Behind the rider's head we need a hoop that holds the shoulder-strap bar and meets the ground first in a rollover.

Measure up from the rail tops and forward from the rails' tail. The rails' inner faces are 460 mm apart and 100 mm deep; the hoop stands between them. A cross tube fills the first 40 mm from the tail, up to 100 mm high. The strap bar's axis lies 604 mm up and 197 mm forward, and two stays meet the hoop's outer sides there. The seat's back reaches to 280 mm forward at 820 mm up.

A hood gives 890 mm of height out to 150 mm from the middle, falling to 860 mm at 230 mm. The straps pull each leg with 5.7 kN along its length. Make it as high as the hood permits. Ten a year.

The hoop is one piece of 25 x 40 x 2 mm rectangular tube in 6061. It is bent in the softer T4 temper and then aged to T6, since the hard temper could crack in the corners. One bent tube also leaves no weld at the top, where a rollover would load it.

It is 460 mm wide outside, so its flat sides lap the rails and leave flat faces for bar and stays. The 40 mm side runs fore and aft, the way the straps pull. The legs have about 237 mm² of section, so 5.7 kN means 24 MPa.

The centreline is 970 mm high. With its feet 88 mm down between the rails and a 10° forward lean, the top comes 883 mm above them, just under the hood and close behind the seat. Corners of 100 mm radius keep clear of the hood's sloping sides, which square corners would hit. The helmet of a rider of average height still stands above the hoop, so the hood would have to be raised to protect it. Rollover strength is to be tested.

The part in FreeCAD (millimetres):

```python
"""Head hoop. Its feet lap the inner faces of the rails.

It is drawn upright, with the origin midway between the ends of its feet. In the frame that point lies 88 mm under
the rail tops and 75 mm forward of the rails' tail, and the hoop leans 10 degrees forward about it.
"""

import math

import FreeCAD as App
import Part
from FreeCAD import Vector

RAIL_W = 40
TUBE_WALL = 2
RAIL_X = 250
TUBE_CORNER = 1.5  # outer corner radius of rectangular tube, in walls
HOOP = 25
HOOP_DEPTH = 40
HOOP_H = 970
HOOP_BEND = 100
HOOP_X = RAIL_X - (RAIL_W + HOOP) / 2


def rounded_rectangle(width, height, radius):
    x, y = width / 2 - radius, height / 2 - radius
    corners = [(x, y), (-x, y), (-x, -y), (x, -y)]
    arcs = [
        Part.makeCircle(radius, Vector(cx, cy, 0), Vector(0, 0, 1), 90 * i, 90 * (i + 1))
        for i, (cx, cy) in enumerate(corners)
    ]
    edges = []
    for i, arc in enumerate(arcs):
        edges += [Part.makeLine(arcs[i - 1].Vertexes[-1].Point, arc.Vertexes[0].Point), arc]
    return Part.Wire(edges)


def box_section(width, height, wall):
    outer = rounded_rectangle(width, height, TUBE_CORNER * wall)
    inner = rounded_rectangle(width - 2 * wall, height - 2 * wall, (TUBE_CORNER - 1) * wall)
    return outer, inner


bend_x = HOOP_X - HOOP_BEND
bend_z = HOOP_H - HOOP_BEND
mid = HOOP_BEND * math.sqrt(0.5)

path = Part.Wire([
    Part.makeLine(Vector(-HOOP_X, 0, 0), Vector(-HOOP_X, 0, bend_z)),
    Part.Arc(
        Vector(-HOOP_X, 0, bend_z), Vector(-bend_x - mid, 0, bend_z + mid), Vector(-bend_x, 0, HOOP_H)
    ).toShape(),
    Part.makeLine(Vector(-bend_x, 0, HOOP_H), Vector(bend_x, 0, HOOP_H)),
    Part.Arc(
        Vector(bend_x, 0, HOOP_H), Vector(bend_x + mid, 0, bend_z + mid), Vector(HOOP_X, 0, bend_z)
    ).toShape(),
    Part.makeLine(Vector(HOOP_X, 0, bend_z), Vector(HOOP_X, 0, 0)),
])

outer, inner = [
    path.makePipeShell([wire.translated(Vector(-HOOP_X, 0, 0))], True, False)
    for wire in box_section(HOOP, HOOP_DEPTH, TUBE_WALL)
]

result = outer.cut(inner).removeSplitter()
Part.show(result)
```
